Users pull this cover off by hand, with about 15 N, to reach a removable module. It also works a safety switch. Sizes in mm: x from its middle, z from the bench.
- The case opening is 332 wide and starts at z = 69, with 6 mm lower corners. The cover lies flush with the case.
- A steel frame lies 12.5 behind the case's outer face. Its own opening has a lower edge at z = 71 over x = ±94.
- Two rubber grommets in the frame, bore 7, are at x = ±134, z = 135.
- The switch plunger at x = -129, z = 95 stands 13.5 proud of the frame when free and must be held at 9.5.
- A door above turns about an axis 8 behind the outer face at z = 166.5; its lower edge sweeps a radius of 11.3.
- 400 needed each year.

I mould the cover in ABS so that panel, grip, pins, lip and ribs are one piece with nothing to lose.

The panel is 330 x 86 mm and 3 mm thick. Its back is then 9.5 mm from the frame, where the plunger has to be held, so the plain back works the switch. Two 9.5 mm ribs land on the frame and fix that distance. The top edge is at z = 156, which puts its inner corner 11.6 mm from the door's axis, just outside the sweep.

At the bottom a lip 180 mm wide reaches 16 mm back and rests on the frame's edge, so the user sets the foot in first and pushes the top home. Two pins taper from 8 to 7.6 mm and squeeze into the 7 mm grommets; the pull-off force has to be tested. Square ends would be 0.6 mm wider than the bore and catch on the rubber, so the last 2 mm of each pin taper to 6.4 mm. The pins are hollow and the ribs 1.8 mm thick, to keep sink marks off the face, and the roots have 0.75 mm fillets.

A plain cover would give fingers no hold: it lies flush, and the gaps of 1 mm at the sides and foot and 2.5 mm under the door let in no more than a fingernail. So the face has two closed pockets, each 30 mm wide, 40 mm high and 15 mm deep with walls of about 2.5 mm, on either side of a hollow bar 12 mm thick at x = 0, z = 130, which thumb and finger can pinch and pull. Even at a friction of 0.3, a pull of 15 N takes a pinch of only about 27 N. The pockets reach 17.5 mm behind the outer face, through the frame's opening, and their tops at z = 152.5 lie 14 mm below the door's axis, outside the sweep.

The model, in CadQuery:

```python
"""Access cover: x from its middle, y up from the bench, z outward from the panel's back.

SIDE and FRAME_Y are measured from the middle of the case's width.
"""

import cadquery as cq


def grid(xs, ys):
    return [(x, y) for x in xs for y in ys]


def row(count, pitch, middle=0):
    return [middle + (i - (count - 1) / 2) * pitch for i in range(count)]


WIDTH = 500
SIDE = WIDTH / 2
GAP = 1
DOOR_W = 332
DOOR_Z0 = 69
DOOR_R = 6
DOOR_T = 3
COVER_TOP = 156
FRAME_Y = -237.5
COVER_PINS = grid(row(2, 268), [135])
POCKETS = grid(row(2, 42), [130])


def door_outline(z0, z1, round_top):
    """A door's outline in its own plane: x from its middle, y the height in the product."""
    large, small = (">Y", "<Y") if round_top else ("<Y", ">Y")
    return (
        cq.Sketch()
        .push([(0, (z0 + z1) / 2)])
        .rect(DOOR_W - 2 * GAP, z1 - z0)
        .reset()
        .vertices(large)
        .fillet(DOOR_R - GAP)
        .reset()
        .vertices(small)
        .fillet(1.5)
        .reset()
    )


COVER_OUTLINE = (DOOR_Z0 + GAP, COVER_TOP, False)
DOOR_BACK = DOOR_T - SIDE

cover = cq.Workplane("XY").placeSketch(door_outline(*COVER_OUTLINE)).extrude(DOOR_T, taper=1.5)

# two hollow pins, their tips narrowed to enter the grommets, and the lip that lies on the lower edge of the frame's opening
pin = (
    cq.Workplane("XZ")
    .polyline([(0, 0), (4, 0), (3.82, -14), (3.2, -16), (0, -16)])
    .close()
    .revolve()
)
pins = cq.Workplane("XY").pushPoints(COVER_PINS).eachpoint(lambda at: pin.val().moved(at))
lip = cq.Workplane("XY").center(0, DOOR_Z0 + 3).rect(180, 2).extrude(-16, taper=0.75)
bores = (
    cq.Workplane("XY", origin=(0, 0, -16))
    .pushPoints(COVER_PINS)
    .circle(2.4)
    .extrude(16, taper=0.75)
)

# two ribs that land on the frame
ribs = (
    cq.Workplane("XY")
    .pushPoints(grid(row(2, DOOR_W - 28), [(DOOR_Z0 + COVER_TOP) / 2]))
    .rect(1.8, 60)
    .extrude(DOOR_BACK - FRAME_Y, taper=0.75)
)

# two closed pockets for thumb and finger, with a hollow bar between them
walls = cq.Workplane("XY").pushPoints(POCKETS).rect(35, 45).extrude(-14.5, taper=1.5)
pockets = (
    cq.Workplane("XY", origin=(0, 0, DOOR_T))
    .pushPoints(POCKETS)
    .rect(30, 40)
    .extrude(-15, taper=1.5)
)

cover = cover.union(pins).union(lip).cut(bores).union(ribs).union(walls).cut(pockets)

back = max(cover.faces().vals(), key=lambda f: len(f.innerWires()))
roots = [e for root in back.innerWires() for e in root.Edges()]

result = cover.newObject(roots).fillet(0.75)
```
